This piece carries the output bearing of a small geared joint and bolts it to a machine. Heights are from its rear face, which meets a second housing 42 mm square.
- Crossed roller bearing, outer ring 31 mm (26.4 mm inside), from 3.7 to 8.7 mm. A ring gear's 30.965 mm spigot presses it from behind.
- The gear's eight M1.6 screws, on a 34.4 mm circle from 22.5°, enter 3.6 mm. Its 2 mm dowel, 17.3 mm out at 0°, enters 2.85 mm.
- A 24 mm flange turns in front, with a 29 × 3 mm lip seal.
- Machine side: mounting face at 12 mm, locating ring 36 mm across to 15 mm, eight M3 on a 43 mm circle 15° either side of the diagonals.
- Four M3 × 12 cap screws on a 31 mm square enter the second housing by 5 mm, heads sunk. A 2 mm dowel clocks the two housings.
- 5 N m torque, 3.5 N m tilt, 40 K warming. 3,000 a year.

The bearing seat decides this part. I turn it from 6061-T6 bar, then square and drill it on the mill and nickel plate it. The bearing seat, the dowel hole and the dowel slot are masked for plating: 0.01 mm of nickel on the wall would take 0.02 mm off the seat and double its grip on the ring. The locating ring is plated, so I turn it to 35.98 mm and the nickel brings it to 36 mm.

Aluminium outgrows the steel ring by about 11 × 10⁻⁶ × 31 × 40 = 0.014 mm when warm, so the seat is 30.98 mm, 0.02 mm under the ring. A 28 mm bore leaves a 1.5 mm shoulder that touches only the outer ring and clears the turning flange. From the front, a 29 mm bore takes the seal, 0.3 mm below the rim, and leaves 3.5 mm of wall in the locating ring.

The counterbores are 5 mm deep, which puts the M3 × 12 screws 5 mm into the next housing. The gear's dowel gets a slot that is close round the circle and free along the radius, so that it does not fight the spigot for centre. The housing dowel sits under one M3 mounting hole; that hole stops early enough to leave 0.8 mm between the drill points.

The part in FreeCAD (millimetres):

```python
"""Front housing."""

import FreeCAD as App
import Part
from FreeCAD import Vector
from math import cos, radians, sin, sqrt, tan

BODY = 42
BOLT_SQUARE = 31  # NEMA 17
HOUSING_CORNER = 2.7
REAR_CAP_H, FRONT_CAP_H = 8, 6.5
REAR_HOUSING_H, FRONT_HOUSING_H = 12, 12
PILOT_D, PILOT_H, PILOT_ROOT = 36, 3, 0.4
MOUNT_CIRCLE, MOUNT_SPREAD = 43, 15  # a hole to each side of each diagonal
MOUNT_THREAD, MOUNT_DRILL, MOUNT_SINK = 6, 6.8, 4  # depths of thread and drill, diameter of countersink
HEAD_BORE_D, HEAD_BORE_DEPTH = 6, 5
BOLT_HOLE_D = 3.2
LEAD_IN, EDGE_BREAK = 0.3, 0.2
DRILL_POINT = 140
PITCH = {1.6: 0.35, 2.5: 0.45, 3: 0.5, 4: 0.7}  # ISO metric coarse
FLANGE_PROUD = 1
FLANGE_H = 7.3  # above its bearing
SEAL_D, SEAL_H, SEAL_SUNK = 29, 3, 0.3
SHOULDER_D = 28  # between seal and bearing
CROSS_D = 31
CROSS_H = 5
HOUSING_GRIP = 0.02
DOWEL_D = 2
DOWEL_L = 6
DOWEL_IN = 3
DOWEL_DRILL_D = 1.8
DOWEL_RUN_ON = 0.6
DOWEL_SLOT_W = 2.02
DOWEL_SLOT_L = 2.3
RING_SCREWS = 8
RING_CIRCLE = 34.4
RING_DOWEL_CIRCLE = 34.6
RING_THREAD, RING_DRILL = 4.3, 5
SHEET = 0.5
STATOR_SHEETS = 15
STACK_H = STATOR_SHEETS * SHEET
Z_STACK = REAR_CAP_H
Z_FRONT_CAP = Z_STACK + STACK_H
Z_MOTOR_FACE = Z_FRONT_CAP + FRONT_CAP_H
Z_SEAM = Z_MOTOR_FACE + REAR_HOUSING_H
Z_FACE = Z_SEAM + FRONT_HOUSING_H
Z_SEAL = Z_FACE + PILOT_H - SEAL_SUNK - SEAL_H
Z_FLANGE = Z_FACE + PILOT_H + FLANGE_PROUD
Z_CROSS = Z_FLANGE - FLANGE_H - CROSS_H
DOWEL_ROOM = DOWEL_L - DOWEL_IN + 0.5
OUTER_SEAT_D = CROSS_D - HOUSING_GRIP


def polar(r, angle):
    return r * cos(radians(angle)), r * sin(radians(angle))


def circle_of(d, count, start=0):
    return [polar(d / 2, start + 360 * k / count) for k in range(count)]


BOLTS = circle_of(BOLT_SQUARE * sqrt(2), 4, 45)
MOUNTS = circle_of(MOUNT_CIRCLE, 4, 45 - MOUNT_SPREAD) + circle_of(MOUNT_CIRCLE, 4, 45 + MOUNT_SPREAD)
HOUSING_DOWEL = MOUNTS[0]
RING_BOLTS = circle_of(RING_CIRCLE, RING_SCREWS, 180 / RING_SCREWS)
RING_DOWEL = (RING_DOWEL_CIRCLE / 2, 0)


def rims(shape, *circles):
    """The round edges about the axis with these diameters and heights."""
    return [e for e in shape.Edges if isinstance(e.Curve, Part.Circle) for d, z in circles
            if abs(2 * e.Curve.Radius - d) < 1e-3 and (e.Curve.Center - Vector(0, 0, z)).Length < 1e-3]


def edges_at(shape, z):
    return [e for e in shape.Edges if abs(e.CenterOfMass.z - z) < 1e-3]


def on_top(points, z):
    return [App.Placement(Vector(x, y, z), App.Rotation()) for x, y in points]


def underneath(points, z):
    return [App.Placement(Vector(x, y, z), App.Rotation(Vector(1, 0, 0), 180)) for x, y in points]


def cut_at(shape, tool, places):
    for place in places:
        shape = shape.cut(tool.transformed(place.toMatrix()))
    return shape


def blind_hole(d, depth, drill_d, drill_depth, sink_d):
    """A tapped or reamed hole with its countersink and the drill's run-on, pointing down."""
    point = drill_d / 2 / tan(radians(DRILL_POINT / 2))
    sink = (sink_d - d) / 2
    down = Vector(0, 0, -1)
    countersink = Part.makeCone(sink_d / 2, d / 2, sink, Vector(0, 0, 0), down)
    bore = Part.makeCylinder(d / 2, depth - sink, Vector(0, 0, -sink), down)
    run_on = Part.makeCylinder(drill_d / 2, drill_depth - depth, Vector(0, 0, -depth), down)
    tip = Part.makeCone(drill_d / 2, 0, point, Vector(0, 0, -drill_depth), down)
    return countersink.multiFuse([bore, run_on, tip])


def tapped_hole(d, thread, drill, sink_d=None):
    return blind_hole(d, thread, d - PITCH[d], drill, sink_d or d + EDGE_BREAK)


def dowel_hole(d, depth):
    return blind_hole(d, depth, DOWEL_DRILL_D, depth + DOWEL_RUN_ON, DOWEL_D + EDGE_BREAK)


def dowel_slot(place):
    """For a dowel on the x axis: close round the circle, free along the radius."""
    x, y = place
    r = DOWEL_SLOT_W / 2
    end = DOWEL_SLOT_L / 2
    c = end - r
    a, b = Vector(x - c, y - r, 0), Vector(x + c, y - r, 0)
    p, q = Vector(x + c, y + r, 0), Vector(x - c, y + r, 0)
    outline = [
        Part.LineSegment(a, b),
        Part.Arc(b, Vector(x + end, y, 0), p),
        Part.LineSegment(p, q),
        Part.Arc(q, Vector(x - end, y, 0), a),
    ]
    return Part.Face(Part.Wire([s.toShape() for s in outline]))


def cut_square(corner):
    """The body's section."""
    a = BODY / 2
    b = a - corner
    points = [(a, -b), (a, b), (b, a), (-b, a), (-a, b), (-a, -b), (-b, -a), (b, -a), (a, -b)]
    return Part.Face(Part.makePolygon([Vector(x, y, 0) for x, y in points]))


top, seat, seal_seat = FRONT_HOUSING_H + PILOT_H, Z_CROSS + CROSS_H - Z_SEAM, Z_SEAL - Z_SEAM

housing = cut_square(HOUSING_CORNER).extrude(Vector(0, 0, FRONT_HOUSING_H))
housing = housing.makeChamfer(LEAD_IN, edges_at(housing, FRONT_HOUSING_H))
housing = housing.makeChamfer(EDGE_BREAK / 2, edges_at(housing, 0))
housing = housing.fuse(Part.makeCylinder(PILOT_D / 2, top)).removeSplitter()
housing = housing.makeFillet(PILOT_ROOT, rims(housing, (PILOT_D, FRONT_HOUSING_H)))

housing = housing.cut(Part.makeCylinder(SHOULDER_D / 2, top))
housing = housing.cut(Part.makeCylinder(OUTER_SEAT_D / 2, seat))
housing = housing.cut(Part.makeCylinder(SEAL_D / 2, top - seal_seat, Vector(0, 0, seal_seat)))
housing = housing.makeChamfer(LEAD_IN, rims(housing, (PILOT_D, top), (OUTER_SEAT_D, 0), (SEAL_D, top)))

for x, y in BOLTS:
    housing = housing.cut(Part.makeCylinder(BOLT_HOLE_D / 2, FRONT_HOUSING_H, Vector(x, y, 0)))
    housing = housing.cut(Part.makeCylinder(HEAD_BORE_D / 2, HEAD_BORE_DEPTH,
                                            Vector(x, y, FRONT_HOUSING_H - HEAD_BORE_DEPTH)))
    housing = housing.cut(Part.makeCone(HEAD_BORE_D / 2, HEAD_BORE_D / 2 + EDGE_BREAK, EDGE_BREAK,
                                        Vector(x, y, FRONT_HOUSING_H - EDGE_BREAK)))

housing = cut_at(housing, tapped_hole(3, MOUNT_THREAD, MOUNT_DRILL, MOUNT_SINK), on_top(MOUNTS, FRONT_HOUSING_H))
housing = cut_at(housing, tapped_hole(1.6, RING_THREAD, RING_DRILL), underneath(RING_BOLTS, 0))
housing = cut_at(housing, dowel_hole(DOWEL_D, DOWEL_IN), underneath([HOUSING_DOWEL], 0))
housing = housing.cut(dowel_slot(RING_DOWEL).extrude(Vector(0, 0, DOWEL_ROOM)))

result = housing
Part.show(result)
```
